- Covers a row of six 400 V motor plugs in an open tray, so that nobody touches or pulls them by chance.
- Datum: the tray's floor, at the inverters' end faces and the middle of the row.
- The plugs reach 10 mm out from those faces and 178 mm to each side. With the signal plugs above them they stand about 30 mm high.
- The inverters' mounting flanges, 3 mm thick on the floor, reach 12 mm out from the faces and 194.5 mm to each side.
- The tray's wall is 66.5 mm from the faces, and its rim 64.5 mm up.
- Four motor cables of 8 mm leave past the ends of the row, next to the wall; two go straight out through the wall.
- M4 threads in the floor: 25 mm out from the faces, 198 mm to each side. The tray is zinc-plated steel and earthed.
- Removed for service, indoors. 60 a year.

A bridge is enough here, since the inverters and the tray's wall already close the long sides. It is laser-cut from 2 mm stainless 304 and folded into a top, two legs and two feet. Bare stainless has no coat for cables or tools to chip, and its edges are polished for the cables' sake.

The top is 62 mm wide, which leaves gaps of only 2 to 2.5 mm along the inverters and the wall. It is 372 mm long, so the legs stand just outside the last plugs. At 35 mm high it has 33 mm clear beneath it and stays well below the rim.

The legs are only 22 mm wide and set toward the inverters. That leaves about 30 mm beside the wall at each end, where the cables pass. The ends are open there, so the plugs' own insulation has to protect against a finger from the side. Two M4 screws hold the feet and bond the bare cover to the earthed tray.

The model, in build123d:

```python
"""Plug cover. A bridge over the six motor plugs, below the tray's rim.
The origin is the middle of its top face, 35 above the tray's floor and 33 out from the inverters' faces, with x toward the tray's wall."""

from build123d import *

BOTH = (1, -1)
ON_FLOOR = (Align.CENTER, Align.CENTER, Align.MIN)
HANGING = (Align.CENTER, Align.CENTER, Align.MAX)
GUARD_T, GUARD_HOLE = 2, 5  # the sheet's thickness, and the holes for the M4 screws
STRIP_W = 62
STRIP_L = 372
STRIP_H = 35
STRIP_R = 4
STRIP_LEG_X, STRIP_LEG_W, STRIP_FOOT, STRIP_SCREW = -8, 22, 20, 12


def flange(root, out, up, width, height, t, closed=True):
    """A square bend of inner radius t with its wall. root: the middle of the bend's start, on the outer face.
    A closed wall runs on past the bend's ends, to leave a gap of 0.3 at a box's corners."""
    with BuildPart() as part:
        section = Plane(root, x_dir=out, z_dir=Vector(out).cross(Vector(up)))
        with BuildSketch(section):
            with Locations((0, 2 * t)):
                Circle(2 * t)
                Circle(t, mode=Mode.SUBTRACT)
            Rectangle(2 * t, 2 * t, align=Align.MIN, mode=Mode.INTERSECT)
        extrude(amount=width / 2, both=True)
        with BuildSketch(section):
            with Locations((t, 2 * t)):
                Rectangle(t, height - 2 * t, align=Align.MIN)
        extrude(amount=wall_width(width, t, closed) / 2, both=True)
    return part.part


def wall_width(width, t, closed=True):
    return width + 2 * (t - 0.2) * closed


bend = 2 * GUARD_T
with BuildPart() as part:
    Box(STRIP_W, STRIP_L - 2 * bend, GUARD_T, align=HANGING)
    fillet(part.edges().filter_by(Axis.Z), STRIP_R)
    for side in BOTH:
        add(flange((STRIP_LEG_X, side * (STRIP_L / 2 - bend), 0), (0, side, 0), (0, 0, -1), STRIP_LEG_W, STRIP_H - bend, GUARD_T, closed=False))
        add(flange((STRIP_LEG_X, side * (STRIP_L / 2 - GUARD_T), bend - STRIP_H), (0, 0, -1), (0, side, 0), STRIP_LEG_W, STRIP_FOOT + GUARD_T, GUARD_T, closed=False))
        with Locations((STRIP_LEG_X, side * (STRIP_L / 2 + STRIP_SCREW), -STRIP_H)):
            Cylinder(GUARD_HOLE / 2, GUARD_T, align=ON_FLOOR, mode=Mode.SUBTRACT)

result = part.part
```
